Inside a robot's wrist, a 12 mm shaft runs in two 6901 ball bearings (12 × 24 × 6) whose outer rings sit against shoulders 10 mm apart, and this part holds the inner rings at their distance together with a shim picked from 0.1 to 0.9 mm, nominally 0.5 mm. Taking the inner face of the first bearing as zero, the shim and second bearing follow at 9.5 and 10 mm; the inner rings are about 15.8 mm across, and the stationary bore around the part is 21 mm. A gear pressed onto the shaft at assembly sends up to 5 kN through the rings and this part, which then turns with the shaft in oil; 1,500 are needed a year.

With the bearings and shim given, the length must be 9.5 mm; what remains to choose is the wall.

The bore is 12.1 mm, so the sleeve slides over the shaft and leaves the centring to the bearings. The outside is 16 mm, which keeps 2.5 mm clear of the stationary bore all round. With 0.5 mm chamfers the end faces reach from 13.1 to 15 mm, so they touch the inner rings only.

The pressing force decides the material. The end face has 42 mm², and 5,000 N / 42 = 119 MPa, which C45 takes without yielding. The sleeve is turned from bar and needs no hardening, because nothing slides on it. The shim takes up the length tolerances of sleeve and shoulders.

The part in CadQuery (millimetres):

```python
"""Spacer sleeve. Z runs along the shaft, from the first bearing toward the second; the first bearing's inner face, the brief's zero, lies at Z = 29."""

import cadquery as cq

LEAD_IN = 0.5
SHIM = 0.5  # as drawn; picked from 0.1 to 0.9 in steps of 0.02 until the pair of bearings has no play
B6901_BORE, B6901_WIDTH = 12, 6
TRUNNION_END = 45
TILT_PILOT = 23

SLEEVE_START = TILT_PILOT + B6901_WIDTH
SLEEVE_END = TRUNNION_END - B6901_WIDTH - SHIM

result = (
    cq.Workplane("XY", origin=(0, 0, SLEEVE_START))
    .circle(16 / 2)
    .circle((B6901_BORE + 0.1) / 2)
    .extrude(SLEEVE_END - SLEEVE_START)
    .faces("|Z")
    .edges()
    .chamfer(LEAD_IN)
)
```
